Behind a robot's nose, two depth cameras look crosswise through windows. One piece should hold both, so that they can be fitted and plugged on the bench. The datum is the midpoint between its two fixing screws, on the seat; x is forward, z up.

- Seat: a level steel floor, with M4 screws from below at y ±13. It ends at x 15, so the cameras hang out ahead of it.
- The middle of each camera's back is at x 26.7, y ±66.5, z 52.2. Each looks 26.3 degrees inward from straight ahead and 8.4 degrees up.
- Each camera is 90 x 25 x 25 mm and 75 g. Its long axis leans 16.5 degrees from upright in the mounting face, top outward.
- Two M3 threads lie 45 mm apart on that axis, with a USB-C socket midway. The plug's moulding is 16 x 8 mm, long side along the axis.
- A bracket hangs over the middle: stay below z 15 within 28 mm of the centreline.
- Shocks of 3 g. Yearly need: 300.

Two separate brackets would each need aiming. One sheet with both faces bent from it fixes the cameras to each other, so I cut a chevron from 3 mm S235 and bend up a wing behind each camera.

The bend lines are square to each camera's heading, and the wings lean back by 8.4 degrees, so the bends alone do the aiming. The 16.5 degree lean is in the hole pattern, which saves a further bend.

Each wing is 32 mm wide. Its 22 x 14 mm window leaves 3 mm round the plug, and at least 6 mm of steel on either side. The camera's screws pass 3.4 mm holes above and below the window.

The middle of the chevron is flat, well under the hanging bracket. Two 5.4 mm holes there take M4 clinch nuts, so the loaded carrier slides in and is screwed from below.

CAD program (OpenSCAD, mm):

```openscad
/*
Camera carrier. A chevron on the floor of a steel tub, with a wing bent up behind each camera.

The axes run as in the brief, but the brief's datum lies at (385, 0, 58) here.
*/

$fn = 96;

CLEAR_M3 = 3.4;  // ISO 273 medium clearance hole
CLINCH_M4 = 5.4;  // hole for a self-clinching nut
// the right cheek, which is the nose's face with the right camera's windows; its x axis runs up them
CHEEK = [443, -52, 115];
CHEEK_X = [0, -1, 3] / norm([0, -1, 3]);
CHEEK_Z = [3, 3, 1] / norm([3, 3, 1]);
CHEEK_Y = cross(CHEEK_Z, CHEEK_X);
SHEET = 3;
TUB_Z = 55;
CAMERA_DEPTH = 25;
CAMERA_HOLES = [-22.5, 22.5];
// from its cheek toward the way ahead; its face lies so far inboard of and behind the windows
CAMERA_TURN = 19;
CAMERA_BACK = [4, 9];
CARRIER_PLAN = [[368, 22, 5], [404, 22, 5], [420, 53, 0], [430, 48, 0], [421, 29, 3]];  // the left half
// wing: width, foot, top
width = 32;
foot = 24;
top = 140;
CARRIER_FEET = [[385, -13], [385, 13]];
USB_WAY = [22, 14, 4];

floor_z = TUB_Z + SHEET;
eps = 1;

// the right camera's back: the way it looks, and its place
look = CHEEK_Y * sin(CAMERA_TURN) + CHEEK_Z * cos(CAMERA_TURN);
camera = CHEEK - CHEEK_Y * CAMERA_BACK[0] - CHEEK_Z * CAMERA_BACK[1] - look * CAMERA_DEPTH;

function mirrored(half) =
    concat(half, [for (i = [len(half) - 1 : -1 : 0]) [half[i][0], -half[i][1], half[i][2]]]);

function unit(v) = v / norm(v);

// The points of a corner p between a and b, rounded with radius r.
function corner(a, p, b, r) =
    r == 0 ? [p] :
    let (
        u = unit(a - p),
        v = unit(b - p),
        half = acos(u * v) / 2,
        centre = p + unit(u + v) * r / sin(half),
        start = p + u * r / tan(half) - centre,
        from = atan2(start[1], start[0]),
        turn = (cross(u, v) < 0 ? 1 : -1) * (180 - 2 * half),
        steps = ceil($fn * abs(turn) / 360)
    )
    [for (i = [0 : steps]) centre + r * [cos(from + turn * i / steps), sin(from + turn * i / steps)]];

// A polygon whose corners are [x, y, radius].
module outline(corners) {
    n = len(corners);
    xy = [for (c = corners) [c[0], c[1]]];
    polygon([
        for (i = [0 : n - 1])
            for (p = corner(xy[(i + n - 1) % n], xy[i], xy[(i + 1) % n], corners[i][2])) p
    ]);
}

// The bent sheet behind the right camera; the inside radius is one thickness.
module wing() {
    middle = camera - look * SHEET / 2;
    level = norm([look[0], look[1]]);
    slant = look[2] / level;
    root = (middle[2] - floor_z - SHEET / 2) * slant;
    tip = [(middle[2] - top) * slant, top];
    across = [level, look[2]] * SHEET / 2;
    reach = SHEET / 2 / level;

    translate([middle[0], middle[1], 0])
        rotate([90, 0, atan2(look[1], look[0])])
            linear_extrude(width, center = true)
                outline([
                    [tip[0] - across[0], tip[1] - across[1], 0],
                    [(middle[2] - floor_z) * slant - reach, floor_z, 2 * SHEET],
                    [root + foot, floor_z, 0],
                    [root + foot, floor_z + SHEET, 0],
                    [(middle[2] - floor_z - SHEET) * slant + reach, floor_z + SHEET, SHEET],
                    [tip[0] + across[0], tip[1] + across[1], 0]
                ]);
}

// The right camera's screw holes and the way for its USB plug.
module camera_cuts() {
    y_axis = cross(look, CHEEK_X);
    multmatrix([for (i = [0 : 2]) [CHEEK_X[i], y_axis[i], look[i], camera[i]]])
        linear_extrude(2 * (SHEET + eps), center = true) {
            offset(r = USB_WAY[2])
                square([USB_WAY[0] - 2 * USB_WAY[2], USB_WAY[1] - 2 * USB_WAY[2]], center = true);
            for (x = CAMERA_HOLES)
                translate([x, 0]) circle(d = CLEAR_M3);
        }
}

module carrier() {
    difference() {
        union() {
            translate([0, 0, floor_z])
                linear_extrude(SHEET) outline(mirrored(CARRIER_PLAN));
            for (side = [0, 1])
                mirror([0, side, 0]) wing();
        }
        for (side = [0, 1])
            mirror([0, side, 0]) camera_cuts();
        for (at = CARRIER_FEET)
            translate([at[0], at[1], floor_z - eps])
                cylinder(d = CLINCH_M4, h = SHEET + 2 * eps);
    }
}

carrier();
```
